- Carries the rear of a helicopter's exhaust silencer, clear of the body.
- It starts on a frame stay, a titanium grade 2 tube of 16 × 1.5 mm that runs fore and aft. The stay's centre line is the datum. The arm leaves it level and at a right angle.
- A soft silicone hanger, 22 mm wide and made to grip a 12 mm round, sits with its middle 230 mm from the datum.
- On the way out the arm passes a 16 mm hole in a plastic body panel, which can move 2.5 mm each way on the frame, for its making and its growth with heat.
- The hanger brings 2.6 kg. A landing at 4 g makes that 102 N.
- Outdoors, beside a hot exhaust.
- 30 a year.

The arm is a plain cantilever, so the bending at its root decides it. The load acts 222 mm from the stay's surface: 102 N × 0.222 m = 22.6 N m.

The hanger fixes the outside at 12 mm. With a 1.5 mm wall the tube has a section modulus of 116 mm³ and sees 195 MPa, against a yield of 275 MPa for grade 2 titanium when cold. At 100 °C about 220 MPa is left, which still holds, but with only 1.1 in hand. The root lies inside the plastic panel, which would itself soften at about that heat. Further out the arm gets hotter, but the bending falls to nothing at the hanger. The stay is titanium, and only titanium welds soundly to it.

The tube is sawn and one end is notched to the stay's 16 mm round, so the weld runs all the way round a close joint. The other end stops 246 mm from the datum, about 5 mm past the hanger. In the panel's hole it has 2 mm of room all round. That is 0.5 mm less than the panel can move, so the two can touch and chafe. The hanger fixes the arm's 12 mm, so the panel's designer is asked to open the hole to 20 mm: 4 mm of room takes the panel's 2.5 mm and leaves 1.5 mm for the arm's sag.

The model, in OpenSCAD:

```openscad
// Sling arm.

$fn = 96;

BRACE = [16, 1.5];  // diameter, wall
BASE_Y = 225;
BASE_Z = 385;
POST_X = 290;
RAIL_Y = 165;
RAIL_Z = 865;
STAY_Z = 680;
SLING = [12, 1.5];
SLING_END = 434;
eps = 0.01;

// A point on the left side of the helicopter's frame, which leans inward. The arm's stay is the mirror image, on the right.
function on_hoop(x, z) = [x, BASE_Y + (RAIL_Y - BASE_Y) * (z - BASE_Z) / (RAIL_Z - BASE_Z), z];

STAY_ROOT = on_hoop(-POST_X, STAY_Z);
length = SLING_END - STAY_ROOT.y;

// A straight tube along z from the origin.
module tube(stock, length) {
    d = stock[0];
    wall = stock[1];
    difference() {
        cylinder(d = d, h = length);
        translate([0, 0, -eps])
            cylinder(d = d - 2 * wall, h = length + 2 * eps);
    }
}

// The notch for the tube that it is welded to, which runs along x.
module notch(host, reach) {
    rotate([0, 90, 0])
        cylinder(d = host[0], h = 5 * reach, center = true);
}

difference() {
    tube(SLING, length);
    notch(BRACE, SLING[0]);
}
```
